- Carries and turns an overhung rope reel at 62 rpm.
- Datum: the chain case's reel-side face; plus is toward the reel. The case is 56.8 mm thick.
- Bearings: 20 mm bore, one on each face, standing out 33.3 mm, centred 15 mm out.
- Sprocket: 20 mm bore, 6 × 22 mm key centred at −19.4.
- Drive hub: 25.2 mm bore, from +49.6 to +103.6, with an M8 cross bolt at +57.6.
- Drag plate: 25.6 mm bore, from +105.6 to +118.6 with its lining. Three springs on sleeves, 120° apart and 48 mm from the axis, press it on the reel, and it follows the freed reel 20 mm out. The hub's bolt and the lock pin must pass between the sleeves.
- Reel: 26 mm bore, from +118.6 to +392.6. A 6.35 mm pin holds it there at +396.1, and a 6 mm linch pin at +416.1 stops it when freed. The first pin then moves to +122.1 to lock it out.
- Load: 27 kg reel centred at +255, 400 N of rope pull anywhere from +180 to +330, 40 N m.
- Rain and mud; 150 a year.

Bending at the reel-side bearing decides the material. The reel's 265 N acts 240 mm out: 64 N m on a 20 mm section, or 81 MPa for each g. A 3 g jolt makes 243 MPa, which would bend a 235 MPa mild steel. In winding, the rope's 400 N acts up to 315 mm out, at the drum's far end, and adds 126 N m, or 160 MPa. Up to 241 MPa then reverses at every turn, so I take 42CrMo4.

The shaft is 530 mm long, turned from 25 mm bright bar. Only the bearing end is reduced, to 19.98 mm, so the reel runs on the bar's own surface with 1 mm of play. The step lies at +33.3, against the bearing's end, and sets the shaft's position. Bending there still reaches 227 MPa and reverses at every turn, which could start a crack in a sharp inner corner. The corner therefore has a 0.5 mm radius; the 0.6 mm chamfer in the bearing's bore clears that.

The keyway is 3.5 mm deep. Four cross holes follow: 8.2 mm for the hub's bolt and three of 6.5 mm for the reel's two pins. The lock hole and the bolt hole are turned to different angles. The outer end stops 15.5 mm past the last hole, with a 1 mm chamfer to lead the reel on.

Zinc plating keeps rust off; the bearing seat is masked to hold its fit.

The model, in FreeCAD:

```python
"""Reel shaft. It lies along z, which points toward the reel; z = 0 is at +273.6 from the brief's datum."""

import math
import FreeCAD as App
import Part
from FreeCAD import Vector

X, Y, Z = Vector(1, 0, 0), Vector(0, 1, 0), Vector(0, 0, 1)
TUBE = 50.8
HALF = TUBE / 2
CASE = 3
HEAVY = 10
CENTRE_HOLE = 3.5  # depth of a 60 degree centre
LINCH_HOLE = 6.5
WINDER_SLOPE = 43
POST_Y = -302
CASE_FAR = POST_Y + HALF + CASE
UCFL_H = 33.3
SHAFT_SEAT, SHAFT_PLAY, SHAFT_D, SHAFT_NEAR, SHAFT_FAR, SHAFT_STEP = 20, 0.02, 25, -372, 158, CASE_FAR + UCFL_H
KEY, KEY_Y, KEY_DEPTH = (6, 22), POST_Y + 9, 3.5  # DIN 6885 A
DISC_BOLT_Y = -216
HUB_PLATE_T = 3
RELEASE = 20
THRUST_WASHER = (50, 26, 2)  # bonded on the far hub plate, so that it stays with its reel and the freed reel does not grind its linch pin
DRAG_LINING = (128, 112, 3)  # it brakes the freed reel by 1.7 N m, and by about 2.4 with the rub of bore and thrust washer
REEL_FACE = -134
REEL_GAP = 150
FLANGE_T = 40
BOSS_H = 18
REEL_ANGLE = 77
REEL_FAR = REEL_FACE + FLANGE_T + REEL_GAP
REEL_END_NEAR, REEL_END_FAR = REEL_FACE - BOSS_H, REEL_FAR + FLANGE_T + BOSS_H
REEL_PIN_YS = [REEL_END_FAR + HUB_PLATE_T + THRUST_WASHER[2] + 3.5 + slid for slid in (0, RELEASE)]  # without the inner pin, the reel slides off the drive pins to pay out
DRAG_PLATE_Y = REEL_END_NEAR - HUB_PLATE_T - DRAG_LINING[2] - HEAVY
REEL_LOCK_Y = DRAG_PLATE_Y + RELEASE - 3.5  # the inner pin then goes in here, behind the drag plate, and locks the reel 6 clear of the drive pins

LOCK_ANGLE = math.radians(180 - WINDER_SLOPE - REEL_ANGLE)
LOCK_WAY = Vector(math.cos(LOCK_ANGLE), math.sin(LOCK_ANGLE), 0)  # midway between two drag springs
DISC_BOLT_WAY = LOCK_WAY.cross(Z)  # both its ends pass clear of the drag sleeves
SHAFT_HOLES = [(DISC_BOLT_Y, DISC_BOLT_WAY, 8.2), (REEL_LOCK_Y, LOCK_WAY, LINCH_HOLE), *((y, X, LINCH_HOLE) for y in REEL_PIN_YS)]


def shaft_profile():
    """Half the shaft's section, on the XZ plane."""
    seat_r = (SHAFT_SEAT - SHAFT_PLAY) / 2
    r = 0.5  # the radius clears the 0.6 chamfer in the bearing's bore
    seat = Part.makePolygon([
        Vector(0, 0, SHAFT_NEAR),
        Vector(seat_r - 1, 0, SHAFT_NEAR),
        Vector(seat_r, 0, SHAFT_NEAR + 1),
        Vector(seat_r, 0, SHAFT_STEP - r),
    ])
    bend = r * (1 - math.sqrt(0.5))
    rounding = Part.Arc(
        Vector(seat_r, 0, SHAFT_STEP - r),
        Vector(seat_r + bend, 0, SHAFT_STEP - bend),
        Vector(seat_r + r, 0, SHAFT_STEP),
    ).toShape()
    body = Part.makePolygon([
        Vector(seat_r + r, 0, SHAFT_STEP),
        Vector(SHAFT_D / 2, 0, SHAFT_STEP),
        Vector(SHAFT_D / 2, 0, SHAFT_FAR - 1),
        Vector(SHAFT_D / 2 - 1, 0, SHAFT_FAR),
        Vector(0, 0, SHAFT_FAR),
        Vector(0, 0, SHAFT_NEAR),
    ])
    return Part.Face(Part.Wire(seat.Edges + [rounding] + body.Edges))


def key_outline(y):
    r = KEY[0] / 2
    low, high = KEY_Y - KEY[1] / 2, KEY_Y + KEY[1] / 2
    a, b = Vector(r, y, low + r), Vector(r, y, high - r)
    c, d = Vector(-r, y, high - r), Vector(-r, y, low + r)
    return Part.Face(Part.Wire([
        Part.LineSegment(a, b).toShape(),
        Part.Arc(b, Vector(0, y, high), c).toShape(),
        Part.LineSegment(c, d).toShape(),
        Part.Arc(d, Vector(0, y, low), a).toShape(),
    ]))


shaft = shaft_profile().revolve(Vector(0, 0, 0), Z, 360)
centre_hole = Part.makeCone(CENTRE_HOLE * math.tan(math.radians(30)), 0, CENTRE_HOLE, Vector(0, 0, SHAFT_NEAR))
shaft = shaft.cut(centre_hole)
shaft = shaft.cut(key_outline(SHAFT_SEAT / 2).extrude(Y * -KEY_DEPTH))
for y, out, d in SHAFT_HOLES:
    shaft = shaft.cut(Part.makeCylinder(d / 2, 2 * SHAFT_D, Z * y + out * SHAFT_D, out * -1))

result = shaft
Part.show(result)
```
